Design the moving closure of a vacuum valve. It lands on a flat steel seat, 35.5 to 50.8 mm across, around a 34.9 mm port, inside a 50.8 mm bore. It can swing 0.5 mm sideways. The seat face is the datum, valve shut.

The seal is a fluoroelastomer O-ring, 37 by 3.5 mm, to be squeezed 20% and no more. It must not fall out when the valve opens, and no gas may stay trapped around it.

A turning stem pushes with 700 N on a bronze pad, 15.9 mm across and 3 mm thick, with its underside at 5 mm. The stem lifts through a 608 bearing (22 by 7 mm), lower face at 10.25 mm, with 170 N. The bearing must take none of the push. A 14 mm collar on the stem starts at 21 mm.

A bellows of 0.12 mm foil, 46 mm outside and 26 inside, is welded on at 7 mm, with air inside it. Bakes reach 150 °C.

Pushing and lifting need separate paths, and the squeeze needs a hard stop. The poppet is turned from 304, 47.5 mm across, which leaves 1.65 mm to the bore.

The O-ring sits in a 66° dovetail 2.8 mm deep. When the steel face lands, the squeeze is 0.7 / 3.5 = 20%. The rounded throat is 3.19 mm, narrower than the cord, so the ring stays in. A 1.2 mm cross hole vents the groove's outer corner to the chamber and its inner corner, through a small well, to the port.

A 16 mm pocket takes the pad. Above it a 22.02 mm socket lets the bearing's outer ring slide, with 0.2 mm under it, so the push goes only through the pad. A groove for a 22 mm circlip takes the lift.

The 25 mm guide around the socket fits inside the bellows. The bellows is welded to a lip 0.4 mm thick, with a groove behind it, so that lip and foil melt together.

CAD program (FreeCAD, mm):

```python
"""Poppet."""

from math import radians, tan
import FreeCAD as App
import Part
from FreeCAD import Vector

BREAK = 0.3
CONE_Z = 31.5
SEAT_FACE = 6.5
SEAT_Z = CONE_Z + SEAT_FACE
BELLOWS_D = 46
LIP_T = 0.4
LIP_GAP = 1.2
LIP_NECK_D = 44
POPPET_D, POPPET_T, POPPET_H, GUIDE_D = 47.5, 7, 20.5, 25
ORING_BORE, ORING_CORD = 37, 3.5
ORING_R = (ORING_BORE + ORING_CORD) / 2
GROOVE_MOUTH, GROOVE_DEPTH, GROOVE_ANGLE, GROOVE_LIP_R, GROOVE_ROOT_R = 2.92, 2.8, 66, 0.25, 0.6  # standard dovetail for this cord
GROOVE_FLOOR = GROOVE_MOUTH + 2 * GROOVE_DEPTH / tan(radians(GROOVE_ANGLE))
VENT_D, VENT_Z, VENT_WELL_D, VENT_WELL_X = 1.2, 1.8, 2.5, 15.5  # the groove's corners vent to body and port
POCKET_D, POCKET_FLOOR = 16, 5
PAD_T = 3
BEARING_D = 22
BEARING_W = 7
ECLIP_Z = 1.5
ECLIP_GROOVE_W = 0.75
STEM_Z = SEAT_Z + POCKET_FLOOR + PAD_T
BEARING_Z = STEM_Z + ECLIP_Z + ECLIP_GROOVE_W
SOCKET_D, END_PLAY = BEARING_D + 0.02, 0.2  # G7: the outer ring slides, and takes none of the closing load
LEDGE, CIRCLIP_Z = BEARING_Z - SEAT_Z - END_PLAY, BEARING_Z - SEAT_Z + BEARING_W + END_PLAY
CIRCLIP_GROOVE_D, CIRCLIP_GROOVE_W = 23, 1.1  # DIN 472 22


def turned(outline):
    """Revolves a closed outline of (diameter, z) about Z."""
    points = [Vector(d / 2, 0, z) for d, z in outline]
    face = Part.Face(Part.makePolygon(points + points[:1]))
    return face.revolve(Vector(0, 0, 0), Vector(0, 0, 1), 360)


def groove_edges(shape, width, z):
    """The two circles of the O-ring groove at height z, where it is width wide."""
    return [
        e for e in shape.Edges
        if isinstance(e.Curve, Part.Circle)
        and abs(e.Curve.Center.z - z) < 1e-4
        and abs(abs(e.Curve.Radius - ORING_R) - width / 2) < 1e-4
    ]


lip = POPPET_T - LIP_T
poppet = turned([
    (0, 0),
    (POPPET_D - 2 * BREAK, 0),
    (POPPET_D, BREAK),
    (POPPET_D, lip - LIP_GAP),
    (LIP_NECK_D, lip - LIP_GAP),
    (LIP_NECK_D, lip),
    (BELLOWS_D, lip),
    (BELLOWS_D, POPPET_T),
    (GUIDE_D, POPPET_T),
    (GUIDE_D, POPPET_H - BREAK),
    (GUIDE_D - 2 * BREAK, POPPET_H),
    (SOCKET_D + 2 * BREAK, POPPET_H),
    (SOCKET_D, POPPET_H - BREAK),
    (SOCKET_D, CIRCLIP_Z + CIRCLIP_GROOVE_W),
    (CIRCLIP_GROOVE_D, CIRCLIP_Z + CIRCLIP_GROOVE_W),
    (CIRCLIP_GROOVE_D, CIRCLIP_Z),
    (SOCKET_D, CIRCLIP_Z),
    (SOCKET_D, LEDGE),
    (POCKET_D, LEDGE),
    (POCKET_D, POCKET_FLOOR),
    (0, POCKET_FLOOR),
])

poppet = poppet.cut(turned([
    (2 * ORING_R + GROOVE_MOUTH, 0),
    (2 * ORING_R + GROOVE_FLOOR, GROOVE_DEPTH),
    (2 * ORING_R - GROOVE_FLOOR, GROOVE_DEPTH),
    (2 * ORING_R - GROOVE_MOUTH, 0),
]))
poppet = poppet.makeFillet(GROOVE_LIP_R, groove_edges(poppet, GROOVE_MOUTH, 0))
poppet = poppet.makeFillet(GROOVE_ROOT_R, groove_edges(poppet, GROOVE_FLOOR, GROOVE_DEPTH))

well = Part.makeCylinder(VENT_WELL_D / 2, GROOVE_DEPTH, Vector(VENT_WELL_X, 0, 0))
vent = Part.makeCylinder(VENT_D / 2, POPPET_D, Vector(VENT_WELL_X, 0, VENT_Z), Vector(1, 0, 0))
poppet = poppet.cut(well).cut(vent)

result = poppet
Part.show(result)
```
